This fitting joins the feed tube to the end of a manifold's 16 mm gallery, in line with it. The tube is 3/4 in flared PFA with a 1-20 UNEF nut. Measured from the header's end face and the gallery axis, the fitting sits in a pocket 32 mm square and 3.8 mm deep, with R4 corners above and R15 below, on a 22 × 2 mm O-ring in the pocket floor.

A 2.5 mm steel leg covers the face; its opening is 32.6 mm wide, open at the top, and ends 13.3 mm below the axis in R15 corners. A 1.5 mm fork plate is screwed down over the leg; its 25.6 mm slot is open at the bottom and ends 12.8 mm above the axis in R12.5 corners. The fitting carries deionised water, isopropanol or dilute hydrofluoric acid at 5 to 90 °C. Pressure of 4.1 bar pushes it out with 218 N, and the flare nut twists it. One is needed per manifold, 100 a year.

The liquids and the temperature point to PTFE. The fitting is round about one axis except for its flange, so it is turned from rod in one piece and the flange is then milled.

The flange is 31.8 mm across, a 0.2 mm fit in the pocket, and its upper corners stop it turning with the nut. At 6.5 mm thick it reaches through the leg and stands 0.2 mm proud, so the fork plate is sprung onto it and follows some creep.

The fork is open at the bottom and holds nothing there. The flange's lower edge is therefore cut back 3 mm outside the pocket, which leaves a toe that the leg overlaps by 2.6 mm.

Behind the flange a waist 25 mm in diameter and 1.8 mm long takes the 1.5 mm plate. A short 27.5 mm neck leads to the flare, and the whole fitting is 47 mm long.

The part in build123d (millimetres):

```python
"""Straight fitting. z runs along the gallery axis toward the tube, y points up; the header's end face lies at z = -8.2."""

from types import SimpleNamespace as Sizes
from build123d import *

LARGE = Sizes(thread=25.4, pitch=25.4 / 20, nose=20.5, bore=16)  # 3/4 in flare for PFA tube, 1-20 UNEF
FLARE_L = 35
NOSE_L = 15.5
NOSE_CHAMFER = 1.8
PLAY = 0.2
FLANGE_D, FLANGE_T = 32, 4  # width of the pocket; its depth plus the nip
NIP = 0.2  # each flange stands proud, so that its screws spring the plates onto it
POCKET = FLANGE_T - NIP
FLANGE_R = 4  # the corners of a flange take the torque of the flare nut
FORK_T = 1.5
NECK_D, WAIST = 27.5, 25  # the forks straddle a waist behind each flange
SHEET_PLAY = 0.3  # along the waist
LEG_T = 2.5
STRAIGHT_NECK = 5.5
END_FLANGE_R, TOE = 15, 3  # below, where the fork plate is open, the flange is round and hooks behind the leg


def turned(profile):
    """A solid of revolution about z from (diameter, z) corners; a point marked "arc" is the middle of one."""
    points = [(p[0] / 2, *p[1:]) for p in profile]
    with BuildPart() as solid:
        with BuildSketch(Plane.XZ):
            with BuildLine():
                for a, b, c in zip(points[-1:] + points, points, points[1:] + points):
                    if "arc" in b:
                        ThreePointArc(a, b[:2], c)
                    elif "arc" not in c:
                        Line(b, c)
            make_face()
        revolve(axis=Axis.Z)
    return solid.part


def flange_face(size, lower=FLANGE_R):
    """Outline of a flange, or of the opening that keys it."""
    with BuildSketch() as face:
        Rectangle(size, size)
        for side, radius in ((0, lower), (-1, FLANGE_R)):
            fillet(face.vertices().group_by(Axis.Y)[side], radius + (size - FLANGE_D) / 2)
    return face.sketch


def flare(size, root, length=FLARE_L):
    """Outline of a flare port from root to tip: the nut's thread, then the nose that enters the tube."""
    tip, lead = root + length, 0.7 * size.pitch
    return [(size.thread, root), (size.thread, tip - NOSE_L - lead), (size.thread - 2 * lead, tip - NOSE_L),
            (size.nose, tip - NOSE_L), (size.nose, tip - NOSE_CHAMFER), (size.nose - 2 * NOSE_CHAMFER, tip)]


def neck(root, length):
    """Outline of an end fitting's neck and waist."""
    back = root + length
    waist = back - FORK_T - SHEET_PLAY
    return [(NECK_D, root), (NECK_D, waist), (WAIST, waist), (WAIST, back)]


def stub(outline):
    return turned([(0, outline[0][1]), *outline, (0, outline[-1][1])])


def flanged(outline):
    """A neck with its flange: the fork plate bears on top and sides, the leg on the toe."""
    face = flange_face(FLANGE_D - PLAY, END_FLANGE_R)
    with BuildPart() as end:
        add(stub(outline))
        with BuildSketch(Plane.XY.offset(outline[-1][1])):
            add(face)
            add(Pos(0, TOE) * face, mode=Mode.INTERSECT)
        extrude(amount=LEG_T + NIP)
        extrude(Pos(0, 0, outline[-1][1] + LEG_T + NIP) * face, POCKET)
    return end.part


with BuildPart() as fitting:
    add(stub(flare(LARGE, 0)))
    add(flanged(neck(0, STRAIGHT_NECK)), rotation=(0, 180, 0))
    Hole(LARGE.bore / 2)

result = fitting.part
```
